- **Role:** carries a sensor mast from a vehicle's frame up to the roof of its hood.
- **Datum:** top of the frame's cross tube, which is 80 mm wide fore and aft, with corners rounded to 7 mm.
- **Top:** a 12 mm flange plate, whose underside is at 545 mm. The mast is bolted on above it.
- **Leads:** eight leads from cameras, antenna and a signal lamp, a bundle 22 mm across, come down inside and leave toward the rear, 60 mm up, through a grommet for a 25 mm hole.
- **Load:** a branch catches the camera head with 500 N, 1,250 mm up, from any side.
- **Stiffness:** sway upsets the satellite position.
- **Conditions:** damp, under the hood; coated with the frame.
- **Volume:** 200 a year.

At the foot the branch gives 500 N × 1.25 m = 625 N·m. A 40 × 40 × 2.5 mm tube would survive that at about 152 MPa, but sway matters more than strength here.

I choose 70 × 70 × 3 mm hollow section in S235. It is 7 times as stiff in bending, equally in both directions, and leaves 5 mm of the 80 mm cross tube on each side for the weld. The tube's rounding begins 2 mm inside the post's front and rear faces, so the weld there lies on the curve and closes a gap of 0.3 mm, which is small enough to fill. The 64 mm bore takes the leads easily.

The 25 mm hole in the rear wall is the weakest place. With it counted out, the modulus is about 12,500 mm³, and the 595 N·m at that height gives 48 MPa. That is well below yield, so the hole needs no reinforcement.

The rest is two square saw cuts, 545 mm apart, and a drain notch, with the flange plate welded on top.

With a plain lower edge the foot could not drain: wash from before coating, and later condensed water, would stand 47 mm deep on the cross tube, up to the leads' hole, and rust the post from inside. So the rear wall has a half-round drain notch, 12 mm wide, in the middle of its lower edge, and the weld must stop on each side of it. The branch gives about 43 MPa there, less than at the leads' hole.

The part in OpenSCAD (millimetres):

```openscad
// Mast post.

$fn = 96;

DEEP = 60;
UNDER_Z = 555;  // underside of the cross tube, above the floor
MAIN_RAIL_Z = UNDER_Z + DEEP;
HOOD_WALL = 3;
HOOD_TOP = 1175;
MAST = 70;
MAST_WALL = 3;
MAST_PLATE_T = 12;
POST_TOP = HOOD_TOP - HOOD_WALL - MAST_PLATE_T;
POST_WAY_Z = 675;
POST_WAY = 25;
DRAIN = 12;  // width of the notch in the rear wall's lower edge; the weld stops on each side of it
eps = 0.01;


module rounded_rectangle(wide, high, r) {
    offset(r = r)
        square([wide - 2 * r, high - 2 * r], center = true);
}

module box_section(wide, high, wall) {
    difference() {
        rounded_rectangle(wide, high, 2 * wall);
        rounded_rectangle(wide - 2 * wall, high - 2 * wall, wall);
    }
}

module square_tube(size, high, wall = MAST_WALL) {
    linear_extrude(height = high)
        box_section(size, size, wall);
}

// cutter through the rear wall, at height z
module drill_rear(z, d) {
    translate([MAST / 2 + eps, 0, z])
        rotate([0, -90, 0])
            cylinder(d = d, h = MAST_WALL + 2 * eps);
}


difference() {
    square_tube(MAST, POST_TOP - MAIN_RAIL_Z);
    drill_rear(POST_WAY_Z - MAIN_RAIL_Z, POST_WAY);
    drill_rear(0, DRAIN);  // centred on the edge, so it leaves a half-round notch
}
```
